The lifting deck of a rack carrier is raised by links, which cannot hold it sideways. Two posts hang from the deck and slide in bushes on the frame; design the post.

Heights are from the floor. The deck's underside is at 176 mm lowered and 236 mm raised. The deck is 24 mm thick, with four 7 mm screw holes for M6 on a 44 mm circle; these let the post be shifted to suit its bush before tightening. The bush has a 25 mm bore, is fixed between 101 and 159 mm, and aligns itself by 0.5°. Its housing's top is at 164 mm, and the base plate's top at 33 mm.

Each post sees up to 2 kN sideways at the bush, at any height. The sliding surface runs dry against PTFE. Yearly need: 400.

The worst case is the raised deck, when the post is a cantilever. With a 10 mm flange, the shank begins at 226 mm and the bush's middle is at 130 mm, a lever of 96 mm. The moment is 2 kN x 96 mm = 192 N·m, and a 24.96 mm shank sees 192,000 / 1,527 = 126 MPa. Toughened 42CrMo4 has ample margin and grinds well for the PTFE lining.

The length follows from both ends of travel. At 138 mm overall the tip is at 98 mm when raised, still 3 mm below the bush, so the bush is always filled. Lowered, the tip stops at 38 mm, 5 mm above the base plate. The flange's lower face is then at 166 mm, 2 mm above the housing.

Post and flange are turned from one bar, so no joint lies at the most loaded section. The flange is 57 mm across, with four M6 threads through it. A 1 mm chamfer leads the tip into the bush, and a 1 mm bevel fills the corner under the flange.

CAD program (CadQuery, mm):

```python
"""Guide post. z = 0 is the flange's upper face, which lies against the deck's underside; the shank points down."""

import cadquery as cq

LEAD_IN = 0.5
FIT = 0.04
POST_L = 138
POST_FLANGE = (57, 10)
POST_PCD = 44
GUIDE_BUSH = (25, 40, 58)

journal, (flange, thickness) = GUIDE_BUSH[0] - FIT, POST_FLANGE
post = (
    cq.Workplane("XY")
    .circle(flange / 2)
    .extrude(-thickness)
    .faces("<Z")
    .workplane()
    .circle(journal / 2)
    .extrude(POST_L - thickness)
    .edges("%CIRCLE")
    .edges(cq.selectors.RadiusNthSelector(0))
    .chamfer(2 * LEAD_IN)
    .faces(">Z")
    .workplane()
    .polarArray(POST_PCD / 2, 45, 360, 4)
    .hole(6)
)

result = post
```
